Steam from a mixing bowl must go to an extraction duct before it reaches the powder above. Design the piece that guides it. Datum: the bowl's axis at its rim, x right, y back, z up.

- Bowl: 58.8 mm across at the rim. The piece lifts off by hand for washing.
- Duct mouth: 15.6 mm bore, 18.4 mm outside, facing forward at y 31.8, z 7.5.
- Flat shelf front at y 33. The piece must keep facing the duct.
- A powder chute, 27.5 mm across, hangs from an axis along y at x 35, z 66.5, leaning 28.5° toward the bowl. It ends just above the rim and swings up to the left. Its end sweeps a 69.4 mm radius, from y −14 to 14.
- 90 °C steam and cocoa dust. 4,000 a year.

The chute has to swing, so a closed roof is out. I make an open collar that rests on the bowl's rim and stands high only at the back, beside the duct.

It is 62.4 mm across, with a 4 mm skirt around the rim that keeps it centred. At the front and sides the wall ends 14.5 mm above the rim. On the left that edge is at least 79 mm from the chute's axis, and the chute sweeps 69.4. At the back the wall rises to 34.5 mm, behind the chute's path.

A 15 mm port in the back wall faces the duct. Two upright baffles inside stand beside it. Outside, two ribs reach to 0.6 mm from the shelf's front. They stand on either side of the duct's end, 0.9 mm from it, so the port can turn only about 2° away from the duct.

Polypropylene stands the steam and the washing. The collar is moulded upright, with one slide for the port, and above the rim its walls taper from 2.7 to 1.6 mm for draft. The skirt is 1.4 mm thick.

CAD program (CadQuery, mm):

```python
"""Steam hood. z = 0 is the skirt's lower edge, 4 mm below the bowl's rim."""

import math
import cadquery as cq

SHELF_Y = 119
CHUTE_Y = 86
WHIP_Z = 188
NECK_H = 16
BOWL_Z = WHIP_Z + NECK_H
BOWL_R = 29.4
BOWL_H = 34.5
HOOD_Z, HOOD_R, HOOD_LOW, HOOD_HIGH = 234.5, 31.2, 18.5, 38.5
STEAM_Z = 246
STEAM_D = 15


def tan(angle):
    return math.tan(math.radians(angle))


def mirrored(half):
    """A whole outline from its right half."""
    return [*half, *[(-x, y) for x, y in reversed(half) if x]]


def peg(at, way, d, length, draft=0):
    """A pin, boss or hole that is d across where it starts."""
    return cq.Workplane(
        obj=cq.Solid.makeCone(d / 2, d / 2 - length * tan(draft), length, cq.Vector(*at), cq.Vector(*way))
    )


r, seat, back = HOOD_R, BOWL_Z + BOWL_H - HOOD_Z, SHELF_Y - CHUTE_Y - 0.6

hood = (
    cq.Workplane("XZ")
    .polyline([(BOWL_R - 1, 0), (r, 0), (r - 0.6, HOOD_HIGH), (r - 2.2, HOOD_HIGH), (r - 2.8, seat)])
    .close()
    .revolve(360, (0, 0, 0), (0, 1, 0))
)

# ribs that clock it against the shelf
ribs = (
    cq.Workplane("XY")
    .pushPoints([(s * 11, (28 + back) / 2) for s in (-1, 1)])
    .rect(2, back - 28)
    .extrude(26, taper=0.6)
)

# baffles
baffles = (
    cq.Workplane("XY", origin=(0, 0, seat))
    .pushPoints([(s * 9.4, 26.5) for s in (-1, 1)])
    .rect(2.4, 4)
    .extrude(HOOD_HIGH - seat, taper=0.6)
)

front = (
    cq.Workplane("XY")
    .box(70, 45, HOOD_HIGH - HOOD_LOW, centered=(True, False, False))
    .translate((0, -35, HOOD_LOW))
)

shoulders = (
    cq.Workplane("XZ", origin=(0, 35, 0))
    .polyline(mirrored([(11.5, HOOD_HIGH), (23, HOOD_LOW), (35, HOOD_LOW), (35, HOOD_HIGH + 2)]))
    .close()
    .extrude(26)
    .edges("|Y and (not <Z) and (not >Z)")
    .fillet(6)
)

result = (
    hood.union(ribs)
    .union(baffles)
    .cut(peg((0, 0, 0), (0, 0, 1), 2 * BOWL_R + 0.8, seat, 1.5))
    .cut(front)
    .cut(shoulders)
    .cut(peg((0, 35, STEAM_Z - HOOD_Z + 1), (0, -1, 0), STEAM_D, 10, 1))  # steam port
)
```
